- Two parallel links of a load arm pivot on 40 mm pins in a welded head, one 150 below the other. Shifting the lower pin sideways by up to 2.5 either way trims the arm plumb.
- This part lies flat on the outside of each cheek and ties the lower pin to the upper one. The cheek fits the upper pin closely, but gives the lower one a 45 hole.
- M16 set screws in lugs on the cheek push on its edges from both sides, at the lower pin's height. The lugs' faces stand 38 from the pin's centre, and the screws' axes lie 11 off the cheek.
- An M10 screw into the cheek, 98 below the upper pin, locks the setting.
- Washers of 52 bear on it round each pin.
- Load on the lower pin: 65 kN along a link that leans up to 44°, shared by two of these parts.
- 80 a year, indoors.

At 44° the link's force splits into about 47 kN across and 45 kN down, half of it for each strap. The set screws take the sideways part at the pin's own height, so it doesn't bend the strap. The downward part pulls on the upper pin.

The lugs stand 76 apart, so with the shift up to 71 would fit between them. I make the strap 64 wide, which leaves 24 of steel beside each 40 mm hole, both sides together; at 18 thick, 22.6 kN gives 52 MPa there. The thickness also gives the set screws an edge to push on.

The locking screw's hole is 14. When the lower pin moves 2.5, the strap moves 1.6 at that height, and an M10 screw in this hole has 2 to spare.

The strap is 214 long with corners of 18, cut by laser from S355. In 18 mm plate the laser leaves a hole tapered and some tenths out, which is too rough for the pins. So it cuts the two pin holes at 38, and they are then bored 150 apart, to 40 H7 as measured over the zinc. It is zinc-plated, not painted, because paint would creep under the screws and washers and lose the setting.

The model, in FreeCAD:

```python
"""Pin strap. The origin lies midway between the two pins, and +Y points up to the upper one, from which STRAP_SCREW_Z is measured."""

import FreeCAD as App
import Part
from FreeCAD import Vector

PIVOT_GAP = 150
STRAP_W = 64
STRAP_T = 18
STRAP_SCREW_Z = -98
STRAP_HOLE = 14
PIN_D = 40
SIDES = (-1, 1)


def rounded(w, h, r, t):
    box = Part.makeBox(w, h, t, Vector(-w / 2, -h / 2, 0))
    corners = [e for e in box.Edges if e.BoundBox.ZLength > t / 2]
    return box.makeFillet(r, corners)


def drill(shape, d, places):
    """Holes right through under each place."""
    for x, y in places:
        shape = shape.cut(Part.makeCylinder(d / 2, STRAP_T + 2, Vector(x, y, -1)))
    return shape


strap = rounded(STRAP_W, PIVOT_GAP + STRAP_W, 18, STRAP_T)
strap = drill(strap, PIN_D, [(0, s * PIVOT_GAP / 2) for s in SIDES])
strap = drill(strap, STRAP_HOLE, [(0, PIVOT_GAP / 2 + STRAP_SCREW_Z)])

result = strap
Part.show(result)
```
